- Closes one side of a two-pole rail-mounted breaker. 40,000 a year.
- Datum: the middle of the rail's face; x toward the load end, y outward.
- Outline as the shell: 85 mm long from y = -5.5 to 44, then a nose 45 mm long to y = 64, with a 35.3 mm recess for the rail. A handle drum of 7.5 mm radius shows at (8, 58.5).
- The shell is 33.4 mm wide. With two covers it must fit 36 mm.
- Standing out of the shell: the drum's 3 mm trunnion, by 1.1 mm; a 2 mm spindle at (7, 37), by 0.55 mm; two live plate ears, 1.8 x 1.2 mm, at (±28.3, 25.1), by 0.5 mm.
- Four 2.5 mm rivets, heads 4 x 0.5 mm, at (±38.5, 3), (-19, 60.5) and (19.2, 54).
- Another breaker stands against it. 230 V, arcs inside.

The width leaves 1.3 mm for each cover, so this one is 1.2 mm thick. It insulates live metal and faces arcs, which calls for flame-retardant nylon. The 30% glass keeps so thin a plate stiff between its rivets.

The live ears and the spindle end in blind sockets 0.6 mm deep, so 0.6 mm of plastic still covers them on the neighbour's side. The trunnion stands out 1.1 mm, too far for a blind socket, and gets a 3.2 mm through hole as its bearing.

The rivet holes are 2.6 mm, with seats 4.4 mm wide and 0.5 mm deep. The heads end flush, and breakers can stand side by side.

At 40,000 a year it is injection moulded. A fan gate on the edge that faces the rail fills the thin plate evenly, and its mark is out of sight.

The part in CadQuery (millimetres):

```python
"""Branch cover left."""

import cadquery as cq

SIDES = (-1, 1)
DECK = 76  # height in the panelboard on which the rail and the busbars' insulators stand
RAIL_H = 7.5
INSULATOR_H = 25
BAR_T = 5
BAR_Z = DECK + INSULATOR_H
LINK_T = 2
UNIT_L = 85
UNIT_BACK = 5.5
SHOULDER = 44
NOSE_L = 45
NOSE = 64
RECESS = 35.3  # foot for the TH 35 rail
TOGGLE = (8, 58.5)
DRUM_R = 7.5
SEAM, SEAM_D = (-2, -1.5), 0.3  # across the face, between the label field and the toggles
COVER_T = 1.2
RIVETS, RIVET_D, RIVET_HEAD = [(-38.5, 3), (38.5, 3), (-19, 60.5), (19.2, 54)], 2.5, 0.5
STRIP_T = 1.2
EAR_X0 = 27.4
EAR_X1 = 29.2
LINK_Y = BAR_Z + BAR_T - DECK - RAIL_H  # underside of the copper strip that runs from a busbar into the line clamp
PLATE_Y = LINK_Y + LINK_T + STRIP_T / 2
PIVOT = (7, 37)
SPINDLE_SEAT = 2.1
SOCKET_DEPTH = 0.6
TRUNNION_D = 3


def unit_profile(thickness):
    """The unit's outline as a plate below the XY plane."""
    r = 1
    plate = (
        cq.Workplane("XY")
        .moveTo(-RECESS / 2, 0)
        .lineTo(RECESS / 2, 0)
        .lineTo(RECESS / 2, -UNIT_BACK)
        .lineTo(UNIT_L / 2, -UNIT_BACK)
        .lineTo(UNIT_L / 2, SHOULDER - r)
        .tangentArcPoint((-r, r))
        .lineTo(NOSE_L / 2, SHOULDER)
        .lineTo(NOSE_L / 2, NOSE - r)
        .tangentArcPoint((-r, r))
        .lineTo(-NOSE_L / 2 + r, NOSE)
        .tangentArcPoint((-r, -r))
        .lineTo(-NOSE_L / 2, SHOULDER)
        .lineTo(-UNIT_L / 2 + r, SHOULDER)
        .tangentArcPoint((-r, -r))
        .lineTo(-UNIT_L / 2, -UNIT_BACK)
        .lineTo(-RECESS / 2, -UNIT_BACK)
        .close()
        .extrude(-thickness)
    )
    drum = cq.Workplane("XY").center(*TOGGLE).circle(DRUM_R).extrude(-thickness)
    seam = (
        cq.Workplane("XY")
        .center(sum(SEAM) / 2, NOSE - SEAM_D / 2)
        .rect(SEAM[1] - SEAM[0], SEAM_D)
        .extrude(-thickness)
    )
    return plate.union(drum).cut(seam)


def plate_ears(depth, tight=0.0):
    """The ears by which a terminal plate is pressed into the shell."""
    return (
        cq.Workplane("XY")
        .pushPoints([(s * (EAR_X0 + EAR_X1) / 2, PLATE_Y) for s in SIDES])
        .rect(EAR_X1 - EAR_X0 - 2 * tight, STRIP_T - 2 * tight)
        .extrude(-depth)
    )


spindle_seat = cq.Workplane("XY").center(*PIVOT).circle(SPINDLE_SEAT / 2).extrude(-SOCKET_DEPTH)
trunnion_hole = cq.Workplane("XY").center(*TOGGLE).circle(TRUNNION_D / 2 + 0.1).extrude(-COVER_T)
rivet_holes = cq.Workplane("XY").pushPoints(RIVETS).circle(RIVET_D / 2 + 0.05).extrude(-COVER_T)
rivet_heads = (
    cq.Workplane("XY")
    .workplane(offset=-COVER_T)
    .pushPoints(RIVETS)
    .circle(4.4 / 2)
    .extrude(RIVET_HEAD)
)

cover = (
    unit_profile(COVER_T)
    .cut(spindle_seat)
    .cut(plate_ears(SOCKET_DEPTH, tight=-0.1))
    .cut(trunnion_hole)
    .cut(rivet_holes)
    .cut(rivet_heads)
)

result = cover
```
